- Upright shaft of a robot vacuum: takes torque from a gear, and passes it down to a wheel turret and up to a brush belt.
- Datum: height 0 at the shaft's foot.
- Plastic hubs to fix on it, their bores made to suit: a pinion from 0 to 4.4 mm, a gear from 23.4 to 29.8, a pulley from 30.2 to 35.6.
- Between pinion and gear it turns inside the turret's plastic neck, from 4.6 to 23.0. The neck's bore is 4.15 mm at its narrowest.
- Assembly: the pinion goes on first, the shaft is passed up through the neck, then gear and pulley go on from above.
- 167 rpm. Up to 125 mN m between gear and pinion with the motor stalled; about 7 mN m to the pulley.
- Each hub must end at its height without a gauge. 100,000 a year.

The order of assembly decides the shape. A knurl raised on a plain 4 mm shaft would scrape through the neck's bore on its way up. So only the bearing length is 4 mm, and the seats step down: 3 mm for the pinion and the gear, 2.4 mm for the pulley. The gear then slides past the pulley's seat before it meets its own knurl.

Each step is also a shoulder, which stops its hub at the right height. The steps lie at 4.4, 23.4 and 30.2 mm on a shaft 35.6 mm long. Both ends have a 0.3 mm chamfer to start the hubs.

The 3 mm seats are the weakest section for the main torque: 16 x 125 / (π x 3³) = 24 MPa at stall, which is low for steel. A soft cold-heading grade therefore serves, formed from wire with little waste, then knurled and nickel plated.

The part in CadQuery (millimetres):

```python
"""Drive shaft. z is the height above the floor: the shaft's foot, the brief's height 0, lies at z = 24.4.

The seats are drawn smooth; the raised teeth of their knurls are left off.
"""

import cadquery as cq

THIN = 2
FLOAT = 0.2
SHAFT_D = 4
SEAT_D = 3
TIP_D = 2.4
ROD_LEAD = 0.3
CAGE_TOP = 31
NECK_L = 15
WASHER_T = 1.6  # M8 nylon washer
SLEEVE_TOP = CAGE_TOP + WASHER_T + NECK_L
PINION_TOP = CAGE_TOP - THIN - FLOAT
SHAFT_Z = PINION_TOP - 4.4
BELT_Z = 57.3
PULLEY_W = 5.4
PULLEY_Z, PULLEY_TOP = BELT_Z - PULLEY_W / 2, BELT_Z + PULLEY_W / 2


def drive_shaft():
    """Pinion, output gear and pulley are each pressed home on a shoulder."""
    return (
        cq.Workplane("XY", origin=(0, 0, SHAFT_Z))
        .circle(SEAT_D / 2)
        .extrude(PINION_TOP - SHAFT_Z)
        .faces(">Z")
        .workplane()
        .circle(SHAFT_D / 2)
        .extrude(SLEEVE_TOP + FLOAT - PINION_TOP)
        .faces(">Z")
        .workplane()
        .circle(SEAT_D / 2)
        .extrude(PULLEY_Z - SLEEVE_TOP - FLOAT)
        .faces(">Z")
        .workplane()
        .circle(TIP_D / 2)
        .extrude(PULLEY_TOP - PULLEY_Z)
        .faces("<Z or >Z")
        .edges()
        .chamfer(ROD_LEAD)
    )


result = drive_shaft()
```
